Each rotor of a heavy-lift quadcopter sits at the end of an arm, clamped at its root between two centre plates. Distances are along the arm from the rotor axis, positive outward.

- Centre plates: 22 mm apart, reaching out to -127 mm above and -123 mm below; M5 bolts at -176 and -136 mm, in sleeves of 7.9 mm outside diameter.
- Motor: clamped between two small plates, also 22 mm apart; M4 screws at ±15 mm, in posts of 7 mm outside diameter.
- A foot plugs into the outer end at +26 mm.
- Three 3.5 mm leads, one above the other, run inside past sleeves and posts.
- The inner end may reach to -200 mm.
- Load: 85 N thrust upward and 2.1 N m about the rotor axis. Stiffness matters more than strength.
- 2,000 a year, outdoors.

The plates set the height at 22 mm, and a square tube lies flat between them without clamp blocks. I take 22 x 22 x 1.5 mm in 6061-T6. Its 19 mm inside leaves 5.5 mm beside a 7.9 mm sleeve, enough for the 3.5 mm leads.

The weakest section is the outer bolt hole. There 85 N × 136 mm = 11.6 N m acts on 558 mm³, which gives 21 MPa. The full section has 8,660 mm⁴, so the rotor end rises only about 0.12 mm over those 136 mm.

The tube is sawn to 216 mm, from -190 to +26, which leaves 14 mm beyond the inner bolt. It is drilled through both walls in a jig and anodised. The bolt holes are 8 mm, giving the sleeves 0.1 mm of play for the bond. The motor post holes are 7.1 mm, so the posts slide in. There is no machining beyond this, and the same arm fits all four corners.

The part in build123d (millimetres):

```python
"""Arm."""

from build123d import *

SIDES = (-1, 1)
TUBE = 22
TUBE_WALL, TUBE_R = 1.5, 1
TUBE_ROOT, TUBE_TIP = -190, 26
ARM_BOLTS = (-176, -136)
SLEEVE_D = 8
MOTOR_PCD, POST_D, POST_PLAY = 30, 7, 0.1  # two of the four posts stand inside the tube


def both(*places):
    return [(side * x, y) for x, y in places for side in SIDES]


with BuildPart() as arm:
    with BuildSketch(Plane.YZ.offset(TUBE_ROOT)):
        RectangleRounded(TUBE, TUBE, TUBE_R)
        Rectangle(TUBE - 2 * TUBE_WALL, TUBE - 2 * TUBE_WALL, mode=Mode.SUBTRACT)
    extrude(amount=TUBE_TIP - TUBE_ROOT)
    with Locations([(u, 0) for u in ARM_BOLTS]):
        Hole(SLEEVE_D / 2)
    with Locations(both((MOTOR_PCD / 2, 0))):
        Hole((POST_D + POST_PLAY) / 2)

result = arm.part
```
